Inside a robot's wrist, a shaft carries a mitre gear at its front end. Shaft, gear and bearings must be built on the bench and slid into the wrist casting from the rear as one unit. This part holds them.

Distances run backward from the wrist centre:

- Bearings: two, 62 mm outside and 14 mm wide, at 52 to 66 and 236 to 250 mm. Their outer rings slide in and must be stopped toward the middle.
- Casting: bore Ø82 H7 from 185 to 239 mm, with a rough cored passage of at least Ø81 ahead of it. Behind is a Ø110 recess to 245 mm. Its floor has four M5 threads on Ø96.
- A reducer's Ø110 recess, from 245 to 251 mm, must be centred on the casting.
- The gear pushes 1,850 N sideways, at 34 mm.
- Greased and sealed.
- 3,000 a year.

A tube turned from C45 puts both bearing seats and all locating diameters on one axis. The seats are Ø62 H6. The bore between them is Ø56, which leaves 3 mm shoulders for the outer rings.

The gear overhangs, so the front bearing takes 1,850 × 209 / 184 = 2,100 N. The Ø81.96 land has play in its bore, so the tube is held only by its flange, at 239 mm, which is 180 mm behind the middle of the front bearing. With Ø78 outside and an 11 mm wall it bends about 0.013 mm under that force, so the gear mesh stays as set. Ø78 also clears the rough passage.

The Ø81.96 land is 44 mm long and guides the unit into the bore. The flange is Ø109.96 and 11 mm thick: 6 mm sit in the casting's recess and 5 mm stand out to centre the reducer. Four counterbores, 6 mm deep, sink the M5 heads below the flange's face, out of the reducer's way.

CAD program (FreeCAD, mm):

```python
"""Bearing cartridge."""

import math
import FreeCAD as App
import Part
from FreeCAD import Vector

CLEAR = 5.5
HEAD = 8.5
LEAD = 0.5
SLIP = 0.04


def polar(r, angle):
    return r * math.cos(math.radians(angle)), r * math.sin(math.radians(angle))


def circle(d, count, start=0):
    return [polar(d / 2, start + 360 * k / count) for k in range(count)]


def steps(start, *lands, bore=False, lead=LEAD):
    """The outline of a stepped shaft or bore from (diameter, end) of each land, every outer corner chamfered."""
    way, points = -1 if bore else 1, []
    for k, (d, end) in enumerate(lands):
        first = k == 0 or way * (d - lands[k - 1][0]) > 2 * lead
        last = k == len(lands) - 1 or way * (d - lands[k + 1][0]) > 2 * lead
        points += [(d / 2 - way * lead, start), (d / 2, start + lead)] if first else [(d / 2, start)]
        points += [(d / 2, end - lead), (d / 2 - way * lead, end)] if last else [(d / 2, end)]
        start = end
    return points


def bores(start, *lands):
    return steps(start, *lands, bore=True)


CARTRIDGE_D = 82
outside = steps(52, (78, 195), (CARTRIDGE_D - SLIP, 239), (110 - SLIP, 250))  # its flange also centres the reducer
inside = bores(52, (62, 66), (56, 236), (62, 250))


def half_section(outside, inside):
    points = [Vector(r, 0, z) for r, z in [*outside, *inside[::-1]]]
    return Part.Face(Part.makePolygon(points + points[:1]))


piece = half_section(outside, inside).revolve(Vector(0, 0, 0), Vector(0, 0, 1), 360)

holes = []
for x, y in circle(96, 4, 45):
    holes.append(Part.makeCylinder(CLEAR / 2, 14, Vector(x, y, 238)))
    holes.append(Part.makeCylinder((HEAD + 2) / 2, 7, Vector(x, y, 250 - 6)))

result = piece.cut(holes).removeSplitter()
Part.show(result)
```
